The head of a wafer robot is a floor and a deck with belts and motors' pulleys between. Its open side needs a cover in front; a separate cover closes the rear.

- Datum: the column's axis, x to the rear, heights from the head's underside.
- Floor (0 to 10 mm) and deck (54 to 66 mm) share one outline: arcs of 64.5 mm radius about (0, ±74), (32, 0) and (-12, 0), joined by straight tangents.
- The rear cover begins on the straight rear flanks, 17.75 mm from the ends of the shoulder arcs, at about y = ±84 mm.
- The cover must come off for belt changes with head, arms and column in place. The column below the head is 148 mm across. With the lift raised, over 300 mm is free below.
- Visible, wiped with alcohol, ISO class 5. No load but handling.
- 300 are needed each year.

Every face of the outline curves one way only, so a strip of sheet can follow it. The band is 5052-H32, 1.5 mm thick and 66 mm high, laser-cut flat at about 540 mm long and then rolled. It lies on the edges of floor and deck and ends flush with both.

It reaches round both shoulders, so it can't be pulled off forward. Instead it drops below the head and moves forward past the column. The mouth between its ends is 168 mm, which passes the 148 mm column with 10 mm on each side.

Six M3 button screws hold it, three into the floor's edge and three into the deck's. Those at the ends sit about 5 mm from the seam, on the straight flanks, where their heads bear flat and hold the edges down. The other two are at the middle of the front. Without them about 530 mm of sheet would run free from end to end. A gap of 0.5 mm is left to the rear cover.

CAD program (build123d, mm):

```python
"""Front band."""

import math
from functools import cache
from build123d import *

CLEARANCE = {2: 2.4, 3: 3.4, 4: 4.5, 5: 5.5, 8: 9}
SKIN = 1.5
SEAM = 0.5
SHOULDER_Y, HEAD_R, HEAD_TAIL = 74, 66, 32
HEAD_NOSE = 12  # the front bulges to cover the neck
HEAD_Z = 692
HEAD_TOP = 758
BAND_SEAM, BAND_SCREW_OFFSET, BAND_SCREW_Z = 17.5, 5, (698, 751.5)
UP = (0, 0, 1)
IN_FACE = (Align.CENTER, Align.CENTER, Align.MAX)
CUT = Mode.SUBTRACT


def polar(r, angle, at=(0, 0)):
    return at[0] + r * math.cos(math.radians(angle)), at[1] + r * math.sin(math.radians(angle))


def facing(at, way):
    """A place on a face, with z pointing out of it."""
    return Plane(at, z_dir=way).location


def drill(places, d, depth):
    """Holes into the face at each place; a tapped one has its thread's size."""
    with Locations(*places):
        Cylinder(d / 2, depth, align=IN_FACE, mode=CUT)


def prism(sketch, z0, z1, mode=Mode.ADD):
    extrude(Pos(0, 0, z0) * sketch, z1 - z0, dir=UP, mode=mode)


def wraps(wheels):
    """For a taut line run anticlockwise round wheels (x, y, r): each wheel's angle of arrival and its wrap."""
    pairs = zip(wheels, wheels[1:] + wheels[:1])
    leave = [math.degrees(math.atan2(b[1] - a[1], b[0] - a[0]) - math.acos((a[2] - b[2]) / math.dist(a[:2], b[:2]))) for a, b in pairs]
    return [(leave[k - 1], (leave[k] - leave[k - 1]) % 360) for k in range(len(wheels))]


def arcs(wheels):
    return [[polar(r, start + wrap * f, (x, y)) for f in (0, 0.5, 1)] for (x, y, r), (start, wrap) in zip(wheels, wraps(wheels))]


def loop(wheels, grow=0):
    """The outline drawn taut round the wheels."""
    bends = arcs([(x, y, r + grow) for x, y, r in wheels])
    with BuildSketch() as s:
        with BuildLine():
            for k, bend in enumerate(bends):
                Line(bends[k - 1][2], bend[0])
                ThreePointArc(*bend)
        make_face()
    return s.sketch


SIDES = (-1, 1)
HEAD_LOBES = [(0, -SHOULDER_Y, HEAD_R), (HEAD_TAIL, 0, HEAD_R), (0, SHOULDER_Y, HEAD_R), (-HEAD_NOSE, 0, HEAD_R)]
HEAD_FLANK = math.degrees(math.atan2(HEAD_TAIL, SHOULDER_Y))


def on_sides(points, side, x, z0=0):
    """Places on the face at side * x that looks outward, from points (y, z)."""
    return [facing((side * x, y, z - z0), (side, 0, 0)) for y, z in points]


def on_flank(side, along, z=0, inset=0):
    """A place on the head's slanted flank, measured from where it leaves the shoulder's lobe."""
    normal = side * HEAD_FLANK
    at = polar(along, normal - 90 * side, polar(HEAD_R - inset, normal, (0, side * SHOULDER_Y)))
    return facing((*at, z), (*polar(1, normal), 0))


def band_screws(rear, inset=0):
    along = BAND_SEAM + (BAND_SCREW_OFFSET if rear else -BAND_SCREW_OFFSET)
    flanks = [on_flank(s, along, z, inset) for s in SIDES for z in BAND_SCREW_Z]
    return flanks if rear else flanks + on_sides([(0, z) for z in BAND_SCREW_Z], -1, HEAD_NOSE + HEAD_R - inset)


def lowered(places, z):
    return [Pos(0, 0, -z) * at for at in places]


def band(rear):
    h = HEAD_TOP - HEAD_Z
    along = BAND_SEAM + (SEAM if rear else -SEAM) / 2
    edge = lambda s, inset: tuple(on_flank(s, along, inset=inset).position)[:2]
    with BuildSketch() as tail:
        Polygon(edge(-1, 10), edge(-1, -60), edge(1, -60), edge(1, 10), align=None)
    with BuildPart() as p:
        prism(loop(HEAD_LOBES), 0, h)
        prism(loop(HEAD_LOBES, -SKIN), 0, h, CUT)
        prism(tail.sketch, 0, h, Mode.INTERSECT if rear else CUT)
        drill(lowered(band_screws(rear), HEAD_Z), CLEARANCE[3], 2 * SKIN)
    return p.part


@cache
def make_front_band():
    return band(False)


result = make_front_band()
```
